A mobile robot charges by backing onto a dock. This part is one pole's touching face, and 400 are needed a year.

Datum: centre of the flat front of the insulating block that carries it.

- Current: 8 A at 29.4 V
- Dock pad: sprung, 10 mm square; may land 10 mm off sideways
- Block front: 46 wide, 21 high
- Opening in the robot's skirt: 44 wide, 18 high; the skirt's outside lies 4 mm in front of the datum, and the pad must not touch it
- Two M3 screws come through the block at 10 mm left and right and stand 4 mm out of it
- One M4 screw comes through a brass post at the centre and stands 5.2 mm out; it brings the current
- Indoor air, daily docking

The part has to carry 8 A, take three screws from behind and stay clean under a rubbing pad. Copper does the first. Nickel plating keeps the face from tarnishing.

It is a flat bar, 32 × 14 × 6, laser-cut, tapped and tumbled. A 10 mm pad that lands 10 mm off reaches 15 mm from the centre, and the bar reaches 16. At 14 high it keeps 2 mm to the skirt above and below.

The thickness settles two things. The M4 screw's 5.2 mm stays inside, so nothing stands out to catch the pad. The face also ends 2 mm in front of the skirt. All three threads go right through, which suits tapping in flat stock. The corners have a 3 mm radius.

CAD program (CadQuery, mm):

```python
"""Dock contact."""

import cadquery as cq

CONTACT, CONTACT_SCREW_X = (32, 14, 6), 10


def pair(x, y):
    return [(x, y), (-x, y)]


CONTACT_SCREWS = pair(CONTACT_SCREW_X, 0)


def make_dock_contact():
    return (
        cq.Workplane("XY")
        .box(*CONTACT, centered=(True, True, False))
        .edges("|Z")
        .fillet(3)
        .faces(">Z")
        .workplane(origin=(0, 0, CONTACT[2]))
        .pushPoints(CONTACT_SCREWS)
        .hole(3)
        .faces(">Z")
        .workplane(origin=(0, 0, CONTACT[2]))
        .hole(4)
    )


result = make_dock_contact()
```
